- Joins a track sprocket to its shaft on an outdoor robot, and sets the sprocket's distance from the hull.
- Shaft: hexagonal, 7 mm across flats, corners rounded to 7.98 mm. It runs right through.
- Datum: the end face of a 10 mm spacer on the shaft, against which the hub is pushed.
- The sprocket's near face lies at 20 mm. It is 5 mm thick; a steel ring of 2 mm follows. Both have a 14 mm bore and holes on a 16 mm square for M4 x 14 screws, which come from outside.
- Torque: 10 N m peak, in both directions. Side pull up to 327 N.
- No play may remain on the shaft, and the hub must come off with a hex key.
- 2,000 a year.

Torque goes through the flats and the clamp only removes play, so the bore is a broached hexagon of 7.05 mm. The body is turned from 6061-T6.

The inner end is a collar, 26 mm across and 9.5 mm long. A 1.5 mm slit cuts it right across, and two M4 screws, one each side of the shaft, draw the halves together. The slit runs 12 mm deep, into a 13 mm neck. The neck lets the halves bend without distorting the flange.

The flange is 31.5 mm across and 7.5 mm thick. Ring and sprocket take 7 mm of each screw, and the other 7 mm find thread. At 11.3 mm radius, 10 N m puts 221 N on each of four screws.

A 13.8 mm pilot centres both sprocket and ring. It is 6.5 mm long and ends half a millimetre short of the ring's face. The 7 mm screw heads lie 0.9 mm outside it, so the screws clamp the stack and not the pilot.

CAD program (build123d, mm):

```python
"""Clamp hub. A flange for the sprocket, and a slit collar that two screws draw onto the shaft's flats."""

from build123d import *

TRACK_X = 162
SPROCKET_T = 5
PLATE = 6
OUTER_X = 123
OUTER_FACE = OUTER_X + PLATE / 2
SMALL_SQUARE = 16
FLANGE_W = 1.5
SPACER_L = 12
SPACER_X = OUTER_FACE + FLANGE_W
HUB_X = SPACER_X + SPACER_L
SPROCKET_X = TRACK_X - SPROCKET_T / 2
HUB_L = SPROCKET_X - HUB_X
HUB_D, HUB_FLANGE, HUB_NECK_D, HUB_COLLAR_D, HUB_COLLAR = 31.5, 7.5, 13, 26, 9.5
HUB_PILOT_D, HUB_PILOT, HUB_AF = 13.8, SPROCKET_T + 1.5, 7.05  # the pilot centres both sprocket and load ring
HUB_MOUTH = 4.3  # radius of the bore's lead-in
HUB_SLIT, HUB_SLIT_DEPTH = 1.5, 12
PINCH_X, PINCH_SEAT, PINCH_BORE = 7.5, 4.5, 7.5
M4 = 4
M4_CLEAR = 4.3
BASE = (Align.CENTER, Align.CENTER, Align.MIN)
HANG = (Align.CENTER, Align.CENTER, Align.MAX)
SIGNS = (-1, 1)


def square(side, x=0, y=0):
    return [(x + i * side / 2, y + j * side / 2) for i in SIGNS for j in SIGNS]


HUB_PROFILE = [  # radius, length
    (HUB_COLLAR_D / 2 - 0.4, 0), (HUB_COLLAR_D / 2, 0.4), (HUB_COLLAR_D / 2, HUB_COLLAR), (HUB_NECK_D / 2, HUB_COLLAR),
    (HUB_NECK_D / 2, HUB_L - HUB_FLANGE), (HUB_D / 2, HUB_L - HUB_FLANGE), (HUB_D / 2, HUB_L - 0.4), (HUB_D / 2 - 0.4, HUB_L),
    (HUB_PILOT_D / 2, HUB_L), (HUB_PILOT_D / 2, HUB_L + HUB_PILOT - 0.5), (HUB_PILOT_D / 2 - 0.5, HUB_L + HUB_PILOT),
]

across = Plane.XZ.offset(-PINCH_SEAT)
with BuildPart() as hub:
    with BuildSketch(Plane.XZ):
        Polygon((0, HUB_MOUTH), (HUB_MOUTH, 0), *HUB_PROFILE, (0, HUB_L + HUB_PILOT), align=None)
    revolve(axis=Axis.Z)
    with BuildSketch():
        RegularPolygon(HUB_AF / 2, 6, major_radius=False)
    extrude(amount=HUB_L + HUB_PILOT, mode=Mode.SUBTRACT)
    with Locations(*[(x, y, HUB_L) for x, y in square(SMALL_SQUARE)]):
        Cylinder(M4 / 2, HUB_FLANGE, align=HANG, mode=Mode.SUBTRACT)
    for diameter, depth in ((PINCH_BORE, -HUB_D), (M4_CLEAR, PINCH_SEAT), (M4, HUB_D)):
        with BuildSketch(across), Locations((-PINCH_X, HUB_COLLAR / 2), (PINCH_X, HUB_COLLAR / 2)):
            Circle(diameter / 2)
        extrude(amount=depth, mode=Mode.SUBTRACT)
    Box(HUB_D, HUB_SLIT, HUB_SLIT_DEPTH, align=BASE, mode=Mode.SUBTRACT)

result = hub.part
```
